A force-feedback joint is driven by 0.45 mm tungsten rope, wound five turns round a small drum on the motor's shaft. Design that drum; 60 are needed a year. From the motor's face, the shaft is 5 mm in diameter and 18 mm long, with a flat 0.5 mm deep between 2.75 and 8.75 mm; a pilot on the face stands 1.5 mm high. The drum enters with the motor through a 13 mm bore in a 10 mm thick plate. The driven pulley is 100 mm across, lies 11 to 18 mm from the motor's face, and has its axis 55.5 mm from the shaft's. It turns 90°. Peak motor torque is 0.18 N m, and the rope is tensioned to 46 N besides.

Rope life and gear ratio pull against each other here. A 9 mm drum is 20 rope diameters and gives a ratio of 100.45 / 9.45 = 10.6. Peak torque then pulls 0.18 / 0.0047 = 38 N, less than the rope's tension, so the slack side stays tight.

The rope track is 8 mm long, from 10.5 to 18.5 mm. Five turns take 2.3 mm and walk about 1.2 mm over the pulley's 90°. Flanges of 10.2 mm stand 0.6 mm above the track, more than the rope's thickness, and still leave 0.4 mm to the pulley's radius.

The 12 mm collar sits inside the plate's bore and gives an M3 set screw 3.5 mm of thread onto the shaft's flat. Nothing is wider than the collar, so drum and motor go in together. It is turned from aluminium, with track, flanges and bore in one chucking so that they run true.

CAD program (FreeCAD, mm):

```python
"""Short capstan."""

import FreeCAD as App
import Part
from FreeCAD import Vector

lead = 0.3
motor_shaft = 5
capstan_d, capstan_collar, capstan_from, collar_to, capstan_screw = 9, 12, 2.5, 9, 5.75
short_spool = (10.5, 18.5)
spool_flange = (10.2, 1)


def turned(*points):
    """A half section (radius, z), revolved about z."""
    half = [Vector(r, 0, z) for r, z in points]
    face = Part.Face(Part.makePolygon(half + [half[0]]))
    return face.revolve(Vector(0, 0, 0), Vector(0, 0, 1), 360)


r, bore, collar, (start, end), rim, thick = capstan_d / 2, motor_shaft / 2, capstan_collar / 2, short_spool, spool_flange[0] / 2, spool_flange[1]
waist = [(r, collar_to), (r, start - thick), (rim, start - thick)] if start - collar_to > 2 * thick else [(rim, collar_to)]
drum = turned((bore, capstan_from + lead), (bore + lead, capstan_from), (collar, capstan_from), (collar, collar_to), *waist, (rim, start), (r, start), (r, end), (rim, end),
              (rim, end + thick - lead), (rim - lead, end + thick), (bore, end + thick))
screw_hole = Part.makeCylinder(3 / 2, collar + 1, Vector(0, 0, capstan_screw), Vector(1, 0, 0))
drum = drum.cut(screw_hole)

result = drum
Part.show(result)
```
